At the front of a texture spray gun, this part leads gritty wet compound from the body to the opening in the orifice plate, and it has to come out by the front for rinsing. Starting at the plate's rear face, the body offers a 22.2 mm bore, 6.5 mm deep, that ends at a shoulder of 19 mm bore. The plate's largest opening is 12 mm across at the rear. An air nozzle on the same axis, 13.9 mm over its corners, is already in place when this part goes in. Two nitrile O-rings belong to it, a 19 × 2 against the bore and a 16 × 1.5 against the plate. Pressure is only the hopper's head of compound, and 6,000 a year are needed.

A turned ring in brass C360 gives smooth seal grooves and doesn't rust. It is 22 mm across for a sliding fit and 6.5 mm long, the depth of the bore, so the plate keeps it against the shoulder without any fastener.

The front bore is 14 mm. That passes over the nozzle's 13.9 mm corners and clears the 12 mm opening. Behind it the bore flares to 17 mm, which gives the compound more room round the nozzle.

The outer groove is 19 mm across and 2.7 wide. In the 22.2 mm bore it leaves 1.6 mm for a 2 mm cord, a squeeze of 20 %. The face groove is 1.2 mm deep for a 1.5 mm cord, again 20 %. It fits between bore and rim, with 0.75 mm of metal inside it and 1.25 mm outside.

The part in CadQuery (millimetres):

```python
"""Outlet ring. Leads the compound to the plate, which keeps it in the body."""

import cadquery as cq

RING_D = 22
RING_LENGTH = 6.5
RING_BORE = 14
RING_MOUTH = 17
GROOVE_D = 19
GROOVE_AT = 2.4
GROOVE_WIDTH = 2.7
FACE_SEAL_D = 17.5
FACE_GROOVE_WIDTH = 2
FACE_GROOVE = 1.2


def turned(profile):
    """A solid of revolution about z from points (radius, z)."""
    return cq.Workplane("XZ").polyline(profile).close().revolve(360, (0, 0, 0), (0, 1, 0))


def sleeve(outer, bore, length):
    return cq.Workplane("XY").circle(outer / 2).circle(bore / 2).extrude(length)


r, groove_end, flare = RING_D / 2, GROOVE_AT + GROOVE_WIDTH, (RING_MOUTH - RING_BORE) / 2
ring = turned([(RING_BORE / 2, 0), (r, 0), (r, GROOVE_AT), (GROOVE_D / 2, GROOVE_AT), (GROOVE_D / 2, groove_end), (r, groove_end),
               (r, RING_LENGTH), (RING_MOUTH / 2, RING_LENGTH), (RING_MOUTH / 2, FACE_GROOVE + flare), (RING_BORE / 2, FACE_GROOVE)])
ring = ring.cut(sleeve(FACE_SEAL_D + FACE_GROOVE_WIDTH, FACE_SEAL_D - FACE_GROOVE_WIDTH, FACE_GROOVE))

result = ring
```
